Four syringe barrels, 6 to 18 mm thick, lie side by side on a pump, 24 and 62 mm either side of a central stud, and one part has to press them all into their grooves and swing aside for loading. The stud has a 6 mm neck above a collar 9 mm across and 3 mm thick that must lift the part, and a knob 10.2 mm above the collar's underside pushes down with about 220 N. For thin barrels the part sinks into a slot 15.5 mm wide across the 162 mm block; it is wiped with ethanol, and 400 are made a year.

A straight bar is enough, and 15 × 10 mm flat stock of 6061-T6 fits both the slot and the stud. It is sawn to 168 mm, which covers the outer barrels and stands 3 mm past the block at each end. Only the centre hole is machined, and the bar is then anodised.

The hole is 6.2 mm, so the bar turns freely on the neck. A recess in the underside, 10 mm across and 3 mm deep, takes in the stud's collar. The collar therefore lifts the bar without standing proud of it, and 0.2 mm of play remains under the knob.

Bending is worst at the hole with only the two outer barrels in place: 110 N × 62 mm = 6.8 N m on about 100 mm³, or 68 MPa. The alloy yields at about 275 MPa.

The model, in OpenSCAD:

```openscad
// Clamp bar.

$fn = 96;

BAR_L = 168;
BAR_W = 15;
BAR_T = 10;
BAR_HOLE = 6.2;
BAR_SINK = 10;
STUD_COLLAR_T = 3;
eps = 0.01;

module below(x, y, z = 0) {
    translate([x, y, z]) rotate([180, 0, 0]) children();
}

// goes down from z = 0
module bore(d, depth) {
    translate([0, 0, -depth]) cylinder(d = d, h = depth + eps);
}

difference() {
    translate([-BAR_W / 2, -BAR_L / 2, 0]) cube([BAR_W, BAR_L, BAR_T]);
    below(0, 0) {  // the stud's collar lifts the bar
        bore(BAR_HOLE, BAR_T + eps);
        bore(BAR_SINK, STUD_COLLAR_T);
    }
}
```
